- Shields valves, tubes and wiring on the front of a travelling carriage, between two vertical slides.
- Datum: centre of the carriage plate's front face. The plate is 437 mm wide, 220 mm high and 12 mm thick.
- Fixing: M4 threads in the plate's side edges, 6 mm behind the datum face, 90 mm above and below centre.
- Wiring reaches 118 mm forward.
- Slides and tubes pass up and down through top and bottom, as far as 84 mm forward.
- Behind: a fixed strip 28 mm behind the datum face. One screw head, 2.2 mm high, stands on it at mid-height, in the path of the cover's side.
- Motion: 800 mm/s, with ramps of 5 m/s². Low mass helps.
- Coolant mist and swarf.
- 120 a year.

Mass counts here, so the cover is 1.5 mm DC01, laser cut and folded into a pan of about 2.2 kg. In 2 mm sheet it would weigh 3.0 kg. A ramp loads its four screws with only 11 N.

The front stands 125 mm before the plate, which leaves 5 to 6 mm to the wiring. Top and bottom have lips 30 mm deep. They stiffen the front and end 95 mm forward, so the slides and tubes pass freely behind them. The foremost tube has 11 mm to a lip's cut edge. Lips 40 mm deep would leave it only 1 mm, and it could chafe through on them.

The sides are 150 mm deep. They lie against the plate's edges, take the M4 screws, and run on 13 mm behind the plate, to within 3 mm of the strip. This keeps out swarf from the sides, but top and bottom stay open between lips and plate, and let mist and swarf in. A side clears the screw head by only 0.8 mm. A bent cover would touch it, so that gap is checked at assembly.

The part in CadQuery (millimetres):

```python
"""Carriage cover. The origin is the middle of its front's outer face, 125 mm before the brief's datum; y runs back toward the plate, and z up."""

import cadquery as cq

CLEAR = {3: 3.4, 4: 4.5, 5: 5.5, 6: 6.6, 8: 9, 12: 13.5}  # ISO 273, medium
THIN = 1.5
PLATE_T = 12
COVER_W, COVER_H, COVER_D, COVER_FRONT, COVER_LIP, COVER_HOLE_Z = 440, 230, 150, -125, 30, 90  # the lips' cut edges stay 11 clear of the foremost tube


def folded(plane, width, height, t, length):
    """A sheet folded up to `height` along two opposite edges; inside radii are one thickness."""
    half = width / 2
    return (
        cq.Workplane(plane)
        .moveTo(-half, height)
        .lineTo(-half, 2 * t)
        .tangentArcPoint((2 * t, -2 * t))
        .lineTo(half - 2 * t, 0)
        .tangentArcPoint((2 * t, 2 * t))
        .lineTo(half, height)
        .lineTo(half - t, height)
        .lineTo(half - t, 2 * t)
        .tangentArcPoint((-t, -t))
        .lineTo(-half + 2 * t, t)
        .tangentArcPoint((-t, t))
        .lineTo(-half + t, height)
        .close()
        .extrude(length / 2, both=True)
    )


# The flat front ends where the bends begin; each fold stops half a thickness short of its corners
flat_w, flat_h = COVER_W - 4 * THIN, COVER_H - 4 * THIN
web = cq.Workplane("XY").box(flat_w, THIN, flat_h, centered=(True, False, True))
flanks = folded("XY", COVER_W, COVER_D, THIN, flat_h - THIN)
lips = folded("ZY", COVER_H, COVER_LIP, THIN, flat_w - THIN)

# Screw holes through both flanks
hole_y = PLATE_T / 2 - COVER_FRONT
holes = (
    cq.Workplane("YZ")
    .pushPoints([(hole_y, -COVER_HOLE_Z), (hole_y, COVER_HOLE_Z)])
    .circle(CLEAR[4] / 2)
    .extrude(COVER_W / 2 + 1, both=True)
)

result = web.union(flanks).union(lips).cut(holes)
```
